Closes the back of a walking robot's computer bay and holds up the rear of the deck above. Coordinates from the robot's centre, x forward, z up:

1. Below: a plate, top face at z 16.02, M3 clearance holes at (-102, ±22), screwed from underneath.
2. Above: the deck, underside at z 73.98, rear edge at x -107, M3 clearance holes at (-101.5, ±38), screwed from on top.
3. Boards end at x -104.5, and a lead runs behind them as far as x -108.8.
4. The rear hips swing past the lower corners: stay out of the space beyond y ±39 below z 23.
5. The computer gives off 15 W, so the bay needs air.
6. An elbow pushes the vase sideways with 10 N, 196 mm above the deck. Assume the rear screws take it alone.

We build 12 robots a year.

One bent sheet makes foot, wall and deck supports. The wall's outer face is at x -111, which leaves 0.7 mm behind the lead. Above z 60 it leans forward, so that its top meets the deck's edge.

Two tabs, each 13 mm wide, turn in under the deck's screws. The push puts 10 x 196 / 76 = 26 N on each, up on one side and down on the other. At 4.9 mm from the wall, in 1.52 mm sheet, that is about 25 MPa in the tab; beside the air slots the wall sees under 40. The foot sees most: its screws are 44 mm apart and 255 mm below the push, so each takes 10 x 255 / 44 = 58 N, 8.2 mm from the wall. Spread over 16.5 mm of width, that is about 75 MPa, less than half of what the sheet, aluminium 5052-H32, bears before it yields. Relief slots 1.5 mm wide let the tabs bend without tearing the wall between them.

The foot is only 66 mm wide, and the lower corners slope out to the full 85 mm by z 27.5, above the swinging hips. Six slots of 20 x 4 mm give about 460 mm2 for air. Clinch nuts in foot and tabs take the screws, because both sets are driven from outside. The holes in the tabs start 1.1 mm from the bend, which would pull them out of round: cut them as 3 mm pilots and drill them to 4.2 mm after bending. The model shows the finished part, with these holes at the 4.2 mm that the nuts need, so put the pilots into the laser's flat pattern. The nuts there stand 4.5 mm from two edges, where 4.8 mm is usual, so back those edges with a steel block while the nuts are pressed in. At this volume laser and brake need no tooling.

The model, in build123d:

```python
"""Rear cover. The vented back of the computer bay; two tabs carry the deck."""

from build123d import *

T = 1.52
BEND = 2 * T  # outside radius; the inside radius is one thickness
RELIEF = 1.5
CLINCH_SHANK = (4.2, 0.9)
FAR = 300  # a cut right through
SERVO_FACE = 14.5
CASE_OUT = SERVO_FACE + T  # top face of the plate below
LIP_X = 97
DECK_Z = 75.5
DECK_UNDER = DECK_Z - T
DECK_REAR_SCREWS = [(-101.5, 38), (-101.5, -38)]
REAR_X, REAR_HALF, REAR_KINK, REAR_TOP_X, REAR_TAB_Y, REAR_FOOT_HALF, REAR_CORNER_Z = -111, 42.5, 60, -106.4, 29.5, 33, 26.5
REAR_VENTS, REAR_VENT = [(y, z) for y in (-16, 16) for z in (30.5, 38.5, 46.5)], (20, 4)
REAR_FOOT_SCREWS = [(-102, 22), (-102, -22)]


def outline(corners, r=0):
    """A closed outline. A corner is (x, y), rounded by r, or (x, y, radius)."""
    with BuildSketch() as sketch:
        with BuildLine():
            Polyline(*[c[:2] for c in corners], close=True)
        make_face()
        for x, y, radius in ((*c, r)[:3] for c in corners):
            if radius:
                fillet(sketch.vertices().sort_by_distance((x, y, 0))[0], radius)
    return sketch.sketch


def about_y(half):
    return [*half, *[(-x, y, *r) for x, y, *r in reversed(half)]]


def strip(corners, t=T, width=None):
    """The section of a bent sheet along its middle line."""
    with BuildSketch() as sketch:
        with BuildLine():
            FilletPolyline(*corners, radius=1.5 * t)
        trace(line_width=width or t)
    return sketch.sketch


def holes(places, d):
    with BuildSketch() as sketch:
        with Locations(*places):
            Circle(d / 2)
    return sketch.sketch


def rectangle(x0, x1, y0, y1):
    return [(x0, y0), (x1, y0), (x1, y1), (x0, y1)]


def span(*limits):
    return outline(rectangle(*limits))


x, foot, top = REAR_X + T / 2, CASE_OUT + T / 2, DECK_UNDER - T / 2
profile = [(-LIP_X, foot), (x, foot), (x, REAR_KINK), (REAR_TOP_X, top)]
lean = Vector(REAR_TOP_X - x, 0, top - REAR_KINK)
upper = Plane(origin=(REAR_TOP_X, 0, top), x_dir=(0, 1, 0), z_dir=(lean.Z, 0, -lean.X))
with BuildPart() as cover:
    with BuildSketch(Plane.XZ):
        add(strip([*profile, (-LIP_X, top)]))
    extrude(amount=REAR_HALF, both=True)
    with BuildSketch(upper):
        add(span(-REAR_TAB_Y, REAR_TAB_Y, -BEND, FAR))
    extrude(amount=FAR, both=True, mode=Mode.SUBTRACT)
    with BuildSketch(upper):
        add(span(RELIEF - REAR_TAB_Y, REAR_TAB_Y - RELIEF, -BEND, 0.3))
    extrude(amount=T / 2, both=True)
    with BuildSketch(Plane.YZ):
        add(outline(about_y([(REAR_FOOT_HALF, 0), (REAR_FOOT_HALF, CASE_OUT + BEND + 0.3), (REAR_HALF, REAR_CORNER_Z, 2), (REAR_HALF, FAR)])))
        with Locations(*REAR_VENTS):
            SlotOverall(*REAR_VENT, mode=Mode.SUBTRACT)
    extrude(amount=-FAR, mode=Mode.INTERSECT)
    with BuildSketch(Plane.XY.offset(foot)):
        add(holes(REAR_FOOT_SCREWS, CLINCH_SHANK[0]))
    with BuildSketch(Plane.XY.offset(top)):
        add(holes(DECK_REAR_SCREWS, CLINCH_SHANK[0]))  # finished size: cut as 3 mm pilots, and drilled after bending
    extrude(amount=T / 2, both=True, mode=Mode.SUBTRACT)

result = cover.part
```
